The stand carries a mixer's drive housing (3.7 kg loaded, 177 mm wide over its spacers), which tilts its tube disc from level to upright on two 8 mm shoulder screws 131 mm above the bench. From that pivot line, forward being where the upright disc faces: four feet with M6 studs form a 150 mm square centred 37 mm forward, holding the stand 23 mm up; an M6 clamp bolt each side travels at 50 mm radius between stops straight ahead and straight below, squeezing with 1,700 N; tilt marks are read 79 mm ahead; the housing sweeps 96 mm down; the upright 288 mm disc is 123 mm forward and centred 44 mm up; tube caps start at 132 mm; and the mains inlet circles at 48 mm, behind to above. We need 3,000 a year, wiped with ethanol and steady on a 10 degree slope.

Two cheeks and a floor join all these points, so the stand is one U of 2.5 mm steel, laser-cut, bent and powder-coated. Steel also puts weight low down: 63,400 mm² × 2.5 mm × 7.85 mg/mm³ = 1.24 kg.

The cheeks are 177.6 mm apart, which leaves 0.3 mm a side for coating and fitting. Each has an 8.4 mm pivot hole and a 6.6 mm slot through 90 degrees. The slot's ends stop the clamp bolt; friction holds any angle between. A notch in the front edge shows the tilt marks. The rear edge is 30.5 mm behind the pivot, 17.5 mm short of the inlet.

Toward both ends the cheeks drop to 21 mm flanges, which stiffen the floor and, in front, pass under the disc's rim. The floor ends 129 mm forward, 3 mm short of the caps. Its 8.7 mm holes take captive M6 nuts, as the sheet alone would hold 2.5 threads. Each cheek also has two 5 mm holes.

The model, in FreeCAD:

```python
"""Stand. The origin is the middle of its underside, with x to the rear and z up."""

import math

import FreeCAD as App
import Part
from FreeCAD import Vector

STAND_L, STAND_W, STAND_T, STAND_BEND = 184, 182.6, 2.5, 2
CHEEK_X0, CHEEK_X1, CHEEK_H, CHEEK_R0, CHEEK_R1 = -46, 67.5, 136, 40, 33
EAR_H, EAR_R, EAR_BLEND = 21, 8, 15
EAR_HOLES, EAR_HOLE_D = [(-83.5, 12), (-63.5, 12)], 5
PIVOT_X, PIVOT_H, PIVOT_D = 37, 108, 8
CLAMP_R, CLAMP_D, TILT_RANGE = 50, 6, 90
PIVOT_PLAY, SLOT_PLAY = 0.4, 0.6
NOTCH_R, NOTCH_D = 79, 8  # the tilt is read in this notch
FOOT_PITCH = 150
FOOT_THREAD = 6
CLINCH = {3: (4.2, 6.3, 1.5), 5: (6.4, 8.7, 2), 6: (8.7, 11, 4)}  # thread: hole, body, height


def rounded_face(corners):
    """Face of a right-angled polygon, its corners given as (point, radius)."""
    points = [p for p, r in corners]
    bends = []
    for i, (p, r) in enumerate(corners):
        back = (points[i - 1] - p).normalize()
        ahead = (points[(i + 1) % len(points)] - p).normalize()
        middle = p + (back + ahead) * (r * (1 - math.sqrt(0.5)))
        bends.append((p + back * r, middle, p + ahead * r, r))
    edges = []
    for i, (start, middle, end, r) in enumerate(bends):
        edges.append(Part.LineSegment(bends[i - 1][2], start).toShape())
        if r:
            edges.append(Part.Arc(start, middle, end).toShape())
    return Part.Face(Part.Wire(edges))


def channel(width, heights, t, bend):
    """Section of a U bent from sheet, its back on z = 0."""
    w, (left, right) = width / 2, heights
    corners = [(-w, 0, bend + t), (w, 0, bend + t), (w, right, 0), (w - t, right, 0),
               (w - t, t, bend), (t - w, t, bend), (t - w, left, 0), (-w, left, 0)]
    return rounded_face([(Vector(0, y, z), r) for y, z, r in corners])


def disc(x, z, d):
    return Part.Face(Part.Wire(Part.makeCircle(d / 2, Vector(x, 0, z), Vector(0, 1, 0))))


def polar(r, angle):
    a = math.radians(angle)
    return Vector(r * math.cos(a), 0, r * math.sin(a))


def clamp_slot():
    """Arc slot around the pivot, with round ends."""
    pivot = Vector(PIVOT_X, 0, PIVOT_H)
    half = (CLAMP_D + SLOT_PLAY) / 2
    a0, a1 = 180, 180 + TILT_RANGE
    am = (a0 + a1) / 2
    inner, outer = CLAMP_R - half, CLAMP_R + half
    arcs = [
        (polar(outer, a0), polar(outer, am), polar(outer, a1)),
        (polar(outer, a1), polar(CLAMP_R, a1) + polar(half, a1 + 90), polar(inner, a1)),
        (polar(inner, a1), polar(inner, am), polar(inner, a0)),
        (polar(inner, a0), polar(CLAMP_R, a0) + polar(half, a0 - 90), polar(outer, a0)),
    ]
    return Part.Face(Part.Wire([Part.Arc(*[pivot + p for p in arc]).toShape() for arc in arcs]))


def cheek_outline():
    end = STAND_L / 2
    corners = [(end, 0, 0), (-end, 0, 0),
               (-end, EAR_H, EAR_R), (CHEEK_X0, EAR_H, EAR_BLEND), (CHEEK_X0, CHEEK_H, CHEEK_R0),
               (CHEEK_X1, CHEEK_H, CHEEK_R1), (CHEEK_X1, EAR_H, EAR_BLEND), (end, EAR_H, EAR_R)]
    cheek = rounded_face([(Vector(x, 0, z), r) for x, z, r in corners])
    holes = [disc(x, z, EAR_HOLE_D) for x, z in EAR_HOLES]
    holes.append(disc(PIVOT_X - NOTCH_R, PIVOT_H, NOTCH_D))
    holes.append(disc(PIVOT_X, PIVOT_H, PIVOT_D + PIVOT_PLAY))
    holes.append(clamp_slot())
    for hole in holes:
        cheek = cheek.cut(hole)
    return cheek.Faces[0]


stand = channel(STAND_W, (CHEEK_H, CHEEK_H), STAND_T, STAND_BEND)
stand = stand.translated(Vector(-STAND_L / 2, 0, 0)).extrude(Vector(STAND_L, 0, 0))
cheeks = cheek_outline().translated(Vector(0, -STAND_W, 0)).extrude(Vector(0, 2 * STAND_W, 0))
stand = stand.common(cheeks)
for x in (-FOOT_PITCH / 2, FOOT_PITCH / 2):
    for y in (-FOOT_PITCH / 2, FOOT_PITCH / 2):
        stand = stand.cut(Part.makeCylinder(CLINCH[FOOT_THREAD][0] / 2, STAND_T, Vector(x, y, 0)))

result = stand.removeSplitter()
Part.show(result)
```
